This is the visible centre strip on top of a window cleaning robot. It houses the button and covers the front end of the carrying strap. Heights are from the glass, y from the robot's middle.

It lies in a channel of the housing, 75.6 wide, floor at z 58.5, running out through end walls at y ±109.8 that lean in 6.5°. What it has to take:

- a button 16.2 across with a 19 mm flange, at y -75.5, flange stop at z 64.5;
- a glued window 24.5 x 15 x 1.2 at y -100, outer face at z 65.6;
- a circuit board with its top face at z 58.5, on 2.2 mm screws at (±13, -75.5);
- the strap, 28 wide and 3 thick: its front end sits on 7 mm sleeves, 6 bore, at (±6, -59) with 2.9 mm screws from below, and leaves rearward at y -52;
- a cover 42 x 30.6 at y 92.3 over the strap's rear end, which reaches y 102.5, slides 8 mm and must be free to dip. The cover's two screw posts, in 7 mm sleeves at (±6, 88), pass through the band to the channel's floor.

The strap is pulled with 130 N. Nothing may stand above z 75. We build 50,000 robots a year.

The button's stop and the board's height call for a hump at the front only, so the rest stays a 2.2 mm strip with its top at 60.7. The hump rises to 68.8 on a 46 mm radius and steps down to a terrace at 65.6 for the window. Both steps lean 5° so they draw, and their edges are rounded.

I injection mould it in ABS, parted at the underside, with a core forming the 52 mm wide room under the hump. Bosses hang from the roof: two pass through the strap's sleeves and take the screws from below, two carry the board, and a ring stops the button's flange. No screw shows on top.

The window sits in a recess 1.2 deep on a 2 mm ledge, flush with the terrace. The ledge is open at one place to make room for the window's gate scar.

Under the rear cover the band is cut through, 29 wide and 25.5 long. The cover's two posts pass through here. When the strap's middle is lifted its tail dips into this opening, and the strap isn't kinked over the cover's lip.

The part in build123d (millimetres):

```python
"""Band."""

from math import asin, cos, radians, sin, tan
from build123d import *

DRAFT = 1
RIB_DRAFT = 0.5
PLAY = 0.2
SCREW_PILOT = 2.2
SCREW_BOSS = 6
SMALL_PILOT = 1.7
SMALL_BOSS = 4.6
WIDTH, HEIGHT = 229, 69
RIM_Z = 17.5
RIM_HALF = WIDTH / 2
LEAN = 6.5
BAND_HALF = 37.5
BAND_Z = 58.5
BAND_T = 2.2
HUMP_Z, HUMP_R, HUMP_FOOT, HUMP_END = 68.8, 46, 32, -52
HUMP_ROOM = 26
TERRACE_Z, TERRACE_END = 65.6, -91
STEP_LEAN, STEP_R = 5, 1
WINDOW_Y, WINDOW_W, WINDOW_L, WINDOW_R, WINDOW_T = -100, 24.5, 15, 2, 1.2
WINDOW_LEDGE = 2
BUTTON_Y, BUTTON_D = -75.5, 16.2
BUTTON_FLANGE = 19
BUTTON_SEAT = 64.5
STRAP_W = 28
STRAP_T = 3
STRAP_POST_X, STRAP_POST_Y, STRAP_TAIL = 6, (-59, 88), 6.5
STRAP_SLIDE = 8  # the rear end slides out so far, and the strap rises 18 for the fingers
ANCHOR_Y = 92.3
ANCHOR_L = 30.6
ANCHOR_WALL = 2
SMALL_BOARD_T = 1.2
KEY_BOARD_Z = 57.3
KEY_SCREW_X = 13
UP = (Align.CENTER, Align.CENTER, Align.MIN)
BAND_TOP = BAND_Z + BAND_T
STRAP_ENDS = (STRAP_POST_Y[0] - STRAP_TAIL, STRAP_POST_Y[1] + STRAP_SLIDE + STRAP_TAIL)


def half_width(z):
    """How far the leaning wall stands from the middle at height z."""
    return RIM_HALF - (z - RIM_Z) * tan(radians(LEAN))


STRAP_POSTS = [(s * STRAP_POST_X, y) for y in STRAP_POST_Y for s in (-1, 1)]
KEY_SCREWS = [(s * KEY_SCREW_X, BUTTON_Y) for s in (-1, 1)]


def boss(spots, root, tip, d, draft=RIB_DRAFT, mode=Mode.ADD):
    """Round posts from root to tip, d across at the tip."""
    high = abs(tip - root)
    radii = (d / 2 + high * tan(radians(draft)), d / 2)
    with Locations(*[(x, y, min(root, tip)) for x, y in spots]):
        if draft:
            Cone(*(radii if tip > root else radii[::-1]), high, align=UP, mode=mode)
        else:
            Cylinder(d / 2, high, align=UP, mode=mode)


def bore(spots, mouth, floor, d, draft=0):
    """Cored holes from mouth to floor, d across at the floor."""
    boss(spots, mouth, floor, d, draft, Mode.SUBTRACT)


def drafted(outline, root, tip, draft=DRAFT, mode=Mode.ADD):
    """The outline, which lies at z = 0, drawn from root to tip, narrowing by the draft."""
    faces = [(f if (f.normal_at().Z > 0) == (tip > root) else -f).moved(Location((0, 0, root))) for f in outline.faces()]
    return extrude(faces, abs(tip - root), taper=draft, mode=mode)


def oblong(wide, long, radius=0, at=((0, 0),), turn=0):
    """Rectangles about the given middles."""
    with BuildSketch() as outline:
        with Locations(*at):
            RectangleRounded(wide, long, radius, rotation=turn) if radius else Rectangle(wide, long, rotation=turn)
    return outline.sketch


def lean(high, angle=DRAFT):
    return high * tan(radians(angle))


def hump(inset=0):
    """The hump with its terrace; with inset, the room under it."""
    rise = HUMP_Z - BAND_TOP
    flank = (HUMP_FOOT**2 + rise**2) / (2 * rise) - HUMP_R
    turn = asin(HUMP_FOOT / (HUMP_R + flank))
    knee = ((HUMP_R - inset) * sin(turn), HUMP_Z - HUMP_R + (HUMP_R - inset) * cos(turn))
    front = half_width(BAND_Z) - inset
    with BuildPart() as body:
        with BuildSketch(Plane.XZ):
            with BuildLine():
                ThreePointArc((-knee[0], knee[1]), (0, HUMP_Z - inset), knee)
                for s in (-1, 1):
                    TangentArc((s * HUMP_FOOT, BAND_TOP - inset), (s * knee[0], knee[1]), tangent=(-s, 0))
                Polyline((HUMP_FOOT, BAND_TOP - inset), (HUMP_FOOT, BAND_Z - inset / 2), (-HUMP_FOOT, BAND_Z - inset / 2), (-HUMP_FOOT, BAND_TOP - inset))
            make_face()
        extrude(amount=WIDTH / 2)
        with BuildSketch(Plane.YZ):
            with BuildLine():
                low, step = BAND_Z - inset, TERRACE_END + inset
                Polyline((-front - lean(inset, LEAN), low), (-front + lean(TERRACE_Z - inset - BAND_Z, LEAN), TERRACE_Z - inset), (step, TERRACE_Z - inset), (step + lean(5, STEP_LEAN), TERRACE_Z - inset + 5),
                         (HUMP_END - inset - lean(TERRACE_Z - inset + 5 - BAND_TOP, STEP_LEAN), TERRACE_Z - inset + 5), (HUMP_END - inset + lean(BAND_TOP - low, STEP_LEAN), low), close=True)
            make_face()
        extrude(amount=HUMP_ROOM if inset else BAND_HALF, both=True, mode=Mode.INTERSECT)
        if not inset:
            fillet([e for e in body.edges() if e.geom_type != GeomType.LINE and min(abs(e.center().Y - y) for y in (TERRACE_END, HUMP_END)) < 2], STEP_R)
    return body.part


def strap_mouth(y, long, floor, mode=Mode.SUBTRACT):
    drafted(oblong(STRAP_W + 1, long, at=[(0, y)]), floor, BAND_TOP + STRAP_T + PLAY, 3, mode)


end = half_width(BAND_Z)
with BuildPart() as band:
    with BuildSketch(Plane.YZ):
        with BuildLine():
            Polyline((-end, BAND_Z), (end, BAND_Z), (end - 1.5, BAND_TOP), (-half_width(BAND_TOP), BAND_TOP), close=True)
        make_face()
    extrude(amount=BAND_HALF, both=True)
    chamfer(band.edges().filter_by(Axis.Y).group_by(Axis.Z)[-1], 0.5)
    add(hump())
    add(hump(BAND_T), mode=Mode.SUBTRACT)
    with BuildPart(mode=Mode.PRIVATE) as posts:
        boss(STRAP_POSTS[:2], HUMP_Z, BAND_Z, SCREW_BOSS - 0.2)
        boss(KEY_SCREWS, TERRACE_Z, KEY_BOARD_Z + SMALL_BOARD_T, SMALL_BOSS)
        boss([(0, BUTTON_Y)], HUMP_Z, BUTTON_SEAT, BUTTON_FLANGE + 0.6)
        drafted(oblong(2 * HUMP_ROOM, WIDTH), HEIGHT, HUMP_Z - BAND_T + 0.2, 0, Mode.SUBTRACT)
    add(posts.part)
    bore(STRAP_POSTS[:2], BAND_Z, HUMP_Z - BAND_T - 0.4, SCREW_PILOT, RIB_DRAFT)
    bore(KEY_SCREWS, KEY_BOARD_Z + SMALL_BOARD_T, TERRACE_Z - 1.3, SMALL_PILOT, RIB_DRAFT)
    bore([(0, BUTTON_Y)], BUTTON_SEAT - 1, HEIGHT, BUTTON_D + 2 * PLAY, DRAFT)
    drafted(oblong(WINDOW_W + 0.2, WINDOW_L + 0.2, WINDOW_R + 0.1, [(0, WINDOW_Y)]), TERRACE_Z, TERRACE_Z - WINDOW_T, 0, Mode.SUBTRACT)
    drafted(oblong(WINDOW_W - 2 * WINDOW_LEDGE, WINDOW_L - 2 * WINDOW_LEDGE, 1, [(0, WINDOW_Y)]), TERRACE_Z, BAND_TOP, 0, Mode.SUBTRACT)
    drafted(oblong(2 * WINDOW_LEDGE, 4, at=[(WINDOW_W / 2 + 0.1 - WINDOW_LEDGE, WINDOW_Y)]), TERRACE_Z, BAND_TOP, 0, Mode.SUBTRACT)  # the ledge is open under the window's gate
    strap_mouth(HUMP_END - 1.5, 5, BAND_Z)
    lip, tail = ANCHOR_Y - (ANCHOR_L - ANCHOR_WALL) / 2, STRAP_ENDS[1] + 1
    drafted(oblong(STRAP_W + 1, tail - lip, 1, [(0, (lip + tail) / 2)]), BAND_TOP, BAND_Z, mode=Mode.SUBTRACT)  # under the anchor the strap's slotted tail dips as its middle is lifted

result = band.part
```
